Crews lift a 10 kg underwater vehicle out of the water by this grip, often wet and in a hurry.

- It stands on two posts, 12 mm across, whose tops are level and 174 mm apart, front to rear. Each has an M6 thread in its end.
- Between and around the posts the vehicle's foam float ends level with their tops. The handle must also keep the float from rising off the posts, with about 30 N.
- Load: 200 N straight up in the middle, from one hand.
- Fingers must pass under it.
- It may rise 40 mm above the posts at most.
- Fresh and salt water; 60 a year.

A strip of 3 mm 5052 sheet, 27 mm wide, does both jobs. It is cut by laser and folded four times, feet first, then deburred and anodised. Its feet lap the foam round each post, which holds the float down, and have 6.6 mm holes for the M6 screws.

The grip's top is 33 mm above the posts, which leaves 30 mm for fingers; thick gloves will find that tight. A hand spreads the 200 N over about 80 mm. Even if the posts gave no clamping at all, the middle would see 100 N x (87 - 20) mm / 40.5 mm³ = 165 MPa, and this sheet yields near 190. The front leg slopes at 55 degrees, the rear one at 85.

The part in CadQuery (millimetres):

```python
"""Handle. Its origin is the middle of the grip's underside; y runs to the rear, z up. The posts' tops lie at z = -30, y = -96.5 and 77.5.
HANDLE_TOP, HANDLE_FOOT and the places along y below are counted from the vehicle's own datum."""

import math
import cadquery as cq

CLEAR = {2: 2.4, 3: 3.4, 4: 4.5, 5: 5.5, 6: 6.6}
SHEET, BEND_R = 3, 4
HANDLE_W, HANDLE_TOP, HANDLE_FOOT = 27, 267, 234
HANDLE_FRONT, HANDLE_KNEES, HANDLE_REAR, HANDLE_ANGLES = 106, (149, 274), 297, (55, 85)
POST_YS = (115, 289)


def setback(angle, radius):
    return radius * math.tan(math.radians(abs(angle)) / 2)


HANDLE_Y = sum(HANDLE_KNEES) / 2


def handle_leg(end):
    """The sharp corners (y, z) of the front (0) or rear (1) leg: knee, ankle and end, on the upper and on the lower side."""
    way, angle = (-1, 1)[end], HANDLE_ANGLES[end]
    rise = HANDLE_TOP - HANDLE_FOOT - SHEET
    knee = HANDLE_KNEES[end] - HANDLE_Y
    ankle = knee + way * rise / math.tan(math.radians(angle))
    tip = (HANDLE_FRONT, HANDLE_REAR)[end] - HANDLE_Y
    inset = way * setback(angle, SHEET)
    upper = [(knee, SHEET), (ankle, SHEET - rise), (tip, SHEET - rise)]
    lower = [(knee - inset, 0), (ankle - inset, -rise), (tip, -rise)]
    return upper, lower


front_upper, front_lower = handle_leg(0)
rear_upper, rear_lower = handle_leg(1)

handle = (
    cq.Workplane("YZ")
    .polyline([*reversed(front_upper), *rear_upper, *reversed(rear_lower), *front_lower])
    .close()
    .extrude(HANDLE_W / 2, both=True)
    # insides of the bends, then their outsides
    .edges("|X and (not (>Z or <Z or >Y or <Y))")
    .fillet(BEND_R)
    .edges("|X and (>Z or <Z) and (not (>Y or <Y))")
    .fillet(BEND_R + SHEET)
    # corners of the feet
    .edges("|Z")
    .fillet(2)
)

# screw holes
handle = (
    handle.copyWorkplane(cq.Workplane("XY"))
    .pushPoints([(0, y - HANDLE_Y) for y in POST_YS])
    .circle(CLEAR[6] / 2)
    .cutThruAll()
)

result = handle
```
